Three of these grip a valve's handwheel from outside and turn it. Three a year. Sizes in mm from the jaw's pivot, which is 56.5 from the turning axis; x points outward, z up. The jaw is shown open.

- Pivot: a 2.5 mm pin in a fork 8.2 wide. The fork is open outward and 5.8 deep inward of the pin.
- A link pulls the jaw inward by a 2.5 mm pin at (0.5, −47), also in a fork 8.2 wide.
- Both pins must turn with the jaw. They are 14 long and grooved over their middle third, which bites into it.
- Wheel: 80 to 100 across, with the middle of its rim at z = −73.5. The open jaw must pass a 100 mm wheel with 4 to spare.
- A rubber pad 3 thick will be bonded to the gripping face, and should also reach under the rim.
- Loads at the rim: 15 N outward and, as the valve seats, 12.5 N sideways.

The jaw is a flat profile 7.6 mm thick, which leaves 0.6 mm of play in each fork. It is printed solid in PETG, lying on its side, so that both bending loads run along the layers.

The strap runs outside the two pins, from x = 4.5 outward, and short lugs join it to their eyes. The sideways load governs: 12.5 N, 68 mm below the first lug, bends a section of 6.2 × 7.6 mm to about 14 MPa, a third of what solid PETG bears. Further down the strap widens to 8 mm, where the grip bends it between link and rim.

Below z = −71 the gripping face curves inward on a 13 mm radius through 45°. The pad follows it under the rim, so a loose wheel cannot simply drop out. At the lip the padded face is still 55 mm from the turning axis, which leaves 5 mm round a 100 mm wheel.

The pin holes are reamed 0.02 mm under size to grip the pins.

The part in FreeCAD (millimetres):

```python
"""Jaw."""

import math
import FreeCAD as App
import Part
from FreeCAD import Vector

PRESS = 0.02
JAW_PIVOT = (56.5, -130.5)
JAW_PIN = (57, -177.5)
JAW_W = 7.6
PIN_D = 2.5
HOOK_AT = (4.5, -71)
HOOK_R = 13
HOOK_ANGLE = 45
HOOK_CENTRE = (HOOK_AT[0] - HOOK_R, HOOK_AT[1])
JAW_BACK, JAW_EYES, JAW_LUG = [(12.2, -84.5, 4), (12.8, -50, 200), (10, 9.5)], (10, 9), 7


def polar(radius, angle, about=(0, 0)):
    return (about[0] + radius * math.cos(math.radians(angle)), about[1] + radius * math.sin(math.radians(angle)))


def corner_arc(before, corner, after, radius):
    """Start, middle and end of the arc that rounds a corner."""
    u = (before - corner).normalize()
    v = (after - corner).normalize()
    half = u.getAngle(v) / 2
    reach = radius / math.tan(half)
    middle = corner + (u + v).normalize() * (radius / math.sin(half) - radius)
    return corner + u * reach, middle, corner + v * reach


def prism(edges):
    """The closed profile, extruded through the thickness of the jaw."""
    face = Part.Face(Part.Wire(edges))
    face.translate(Vector(0, 0, -JAW_W / 2))
    return face.extrude(Vector(0, 0, JAW_W))


def make_plate():
    """The back of the jaw, with the hook at its lower end."""
    top = Vector(HOOK_AT[0], JAW_BACK[-1][1], 0)
    hook = Vector(*HOOK_AT, 0)
    hook_mid = Vector(*polar(HOOK_R, -HOOK_ANGLE / 2, HOOK_CENTRE), 0)
    lip = Vector(*polar(HOOK_R, -HOOK_ANGLE, HOOK_CENTRE), 0)
    toe = Vector(lip.x, JAW_BACK[0][1], 0)
    low, bend, high = [Vector(p[0], p[1], 0) for p in JAW_BACK]
    a1, a2, a3 = corner_arc(toe, low, bend, JAW_BACK[0][2])
    b1, b2, b3 = corner_arc(low, bend, high, JAW_BACK[1][2])
    return prism([
        Part.LineSegment(top, hook).toShape(),
        Part.Arc(hook, hook_mid, lip).toShape(),
        Part.LineSegment(lip, toe).toShape(),
        Part.LineSegment(toe, a1).toShape(),
        Part.Arc(a1, a2, a3).toShape(),
        Part.LineSegment(a3, b1).toShape(),
        Part.Arc(b1, b2, b3).toShape(),
        Part.LineSegment(b3, high).toShape(),
        Part.LineSegment(high, top).toShape(),
    ])


def make_lug(at, size):
    """A round eye with a straight lug towards +X."""
    x, y = at
    r = size / 2
    p1 = Vector(x, y + r, 0)
    p2 = Vector(x, y - r, 0)
    p3 = Vector(x + JAW_LUG, y - r, 0)
    p4 = Vector(x + JAW_LUG, y + r, 0)
    return prism([
        Part.Arc(p1, Vector(x - r, y, 0), p2).toShape(),
        Part.LineSegment(p2, p3).toShape(),
        Part.LineSegment(p3, p4).toShape(),
        Part.LineSegment(p4, p1).toShape(),
    ])


def make_jaw():
    """About its pivot, with +X outward and +Y up (the brief's z); the thickness runs along Z."""
    pin = (JAW_PIN[0] - JAW_PIVOT[0], JAW_PIN[1] - JAW_PIVOT[1])
    jaw = make_plate()
    for at, size in zip(((0, 0), pin), JAW_EYES):
        jaw = jaw.fuse(make_lug(at, size))
    jaw = jaw.removeSplitter()
    for x, y in ((0, 0), pin):
        jaw = jaw.cut(Part.makeCylinder((PIN_D - PRESS) / 2, JAW_W + 2, Vector(x, y, -JAW_W / 2 - 1)))
    return jaw


result = make_jaw()
Part.show(result)
```
